This is the upper shelf of a rack that stands in a glass chamber. It keeps 24 tubes upright, and the user lifts the whole rack by it. The shelf's centre is the datum.

- Tubes, 16 mm across, drop in from above: two rows of 12, 21 mm apart, at y = ±20.5.
- Three 10 mm posts pass through at (-105, 5), (0, -5) and (105, 5).
- Clips on the posts trap the shelf in a gap of 6.6 mm.
- Chamber: 263 x 69 mm inside at the narrowest.
- Lifted with finger and thumb from above, through the open top; rack and full tubes weigh about 10 N.
- Must stand alcohols, acetonitrile and hexane.
- Make 500 a year.

Tubes should drop in without feeling for the hole, yet stay upright. A 17 mm hole gives a 16 mm tube 0.5 mm all round, and a 0.5 mm bevel at the top leads it in. At the 21 mm pitch that leaves webs of 4 mm, or 3 mm at the bevels.

For lifting, the strip between the rows is the only free place. Two holes of 20 mm, 38 mm either side of the centre, take finger and thumb. Their position misses the posts and keeps 3 mm to the nearest tube hole, 2.5 mm at its bevel. That is enough for a 10 N rack.

The shelf is PP sheet, 6.35 mm thick, so the clips hold it with 0.25 mm of play. It is milled to 258 x 68 mm, which passes down the chamber, and slides on the posts by 10.3 mm holes.

The model, in build123d:

```python
"""Tube shelf."""

from build123d import *

UP = (Align.CENTER, Align.CENTER, Align.MIN)
DOWN = (Align.CENTER, Align.CENTER, Align.MAX)
PORTS_A_ROW, PORT_PITCH, ROW_PITCH = 12, 21, 41
PORTS = [((i - (PORTS_A_ROW - 1) / 2) * PORT_PITCH, side * ROW_PITCH / 2) for side in (-1, 1) for i in range(PORTS_A_ROW)]
EDGE = 0.5
SHELF_L, SHELF_W, SHELF_T, SHELF_R = 258, 68, 6.35, 3
TUBE_HOLE_D = 17  # for tubes of 16
FINGER_D, FINGER_X = 20, 38
POST_HOLE_D = 10.3
POST_X = 105
POST_Y = 5
POSTS = [(-POST_X, POST_Y), (0, -POST_Y), (POST_X, POST_Y)]


def shelf_blank():
    with BuildPart() as shelf:
        with BuildSketch():
            RectangleRounded(SHELF_L, SHELF_W, SHELF_R)
            with Locations(*POSTS):
                Circle(POST_HOLE_D / 2, mode=Mode.SUBTRACT)
        extrude(amount=SHELF_T)
    return shelf.part


hole_d = TUBE_HOLE_D

with BuildPart() as shelf:
    add(shelf_blank())
    with Locations(*PORTS):
        Cylinder(hole_d / 2, SHELF_T, align=UP, mode=Mode.SUBTRACT)
    with GridLocations(2 * FINGER_X, 0, 2, 1):
        Cylinder(FINGER_D / 2, SHELF_T, align=UP, mode=Mode.SUBTRACT)
    with Locations(*[(x, y, SHELF_T) for x, y in PORTS]):  # lead-ins
        Cone(hole_d / 2, hole_d / 2 + EDGE, EDGE, align=DOWN, mode=Mode.SUBTRACT)

result = shelf.part
```
